- Ties the two sides of a kitchen cabinet together at the top rear, bears the worktop's rear edge and holds the cabinet to the wall.
- Heights from the floor, depths from the cabinet's front face: wall at 620 mm, worktop's underside at 920 mm.
- The sides' inner faces are 1160 mm apart.
- A back panel, 6 mm thick, comes up from below: front at depth 607 mm, top edge at 827 mm.
- Worktop load: 500 N, spread along the rail.
- Somebody leaning on the open drawer pulls the cabinet from the wall with about 76 N.
- The wall is masonry, or studs at 400 mm centres. The fitter drives level through the drawer opening, heights 790 to 895 mm.
- 300 a year, for dry and steamy kitchens.

Two loads cross here: the worktop presses down and the wall fixings pull back. A pine board on edge, 1160 x 100 x 20 mm with its grain lying, handles both. Under 500 N it sags about 0.6 mm.

A groove in the lower edge takes the back panel. It starts 7 mm behind the front face, is 6.35 mm wide and is 8 mm deep, so the panel enters 7 mm and has 1 mm to spare above.

Two countersunk holes for 5 mm wall screws are 800 mm apart, twice the stud spacing, so both find timber or both miss it. Then cavity plugs must do, at 38 N each. They lie 24 mm above the lower edge, at 844 mm from the floor. That is almost the middle of the drawer opening, so the driver goes in straight, and the screws clear the panel groove.

Two 8 mm dowels in each end, 48 mm apart, carry the load into the sides and stop the rail from turning.

CAD program (CadQuery, mm):

```python
"""Back rail, drawn lying on its back: y runs up from its lower edge (820 mm from the floor), and its front face is on z = 0 (600 mm deep in the cabinet)."""

import cadquery as cq

WIDTH = 1200
BOARD = 20  # sides, bottom, back rail and fronts
BACK_RAIL_H = 100
WALL_SCREW, WALL_HOLES = (5, 70), [(-400, 24), (400, 24)]  # into studs or plugs, so that leaning on the open drawer cannot tip the cabinet
INSIDE = WIDTH - 2 * BOARD
GROOVE_W, GROOVE_D = 6.35, 8
BACK_LIP = 7
DOWEL_D = 8
EDGE_BORE = 20
BACK_RAIL_DOWELS = [32, 80]
BLOCK_CLEAR = 5.5
LEFT, RIGHT = HANDS = (-1, 1)

groove = cq.Workplane("XY", origin=(0, 0, -BACK_LIP - GROOVE_W)).box(
    INSIDE, GROOVE_D, GROOVE_W, centered=(True, False, False)
)

rail = (
    cq.Workplane("XY", origin=(0, 0, -BOARD))
    .box(INSIDE, BACK_RAIL_H, BOARD, centered=(True, False, False))
    .cut(groove)
    .copyWorkplane(cq.Workplane("XY"))
    .pushPoints(WALL_HOLES)
    .cskHole(BLOCK_CLEAR, 2 * WALL_SCREW[0], 90)
)
for s in HANDS:
    dowels = (
        cq.Workplane("YZ", origin=(s * INSIDE / 2, 0, 0))
        .pushPoints([(v, -BOARD / 2) for v in BACK_RAIL_DOWELS])
        .circle(DOWEL_D / 2)
        .extrude(-s * EDGE_BORE)
    )
    rail = rail.cut(dowels)

result = rail
```
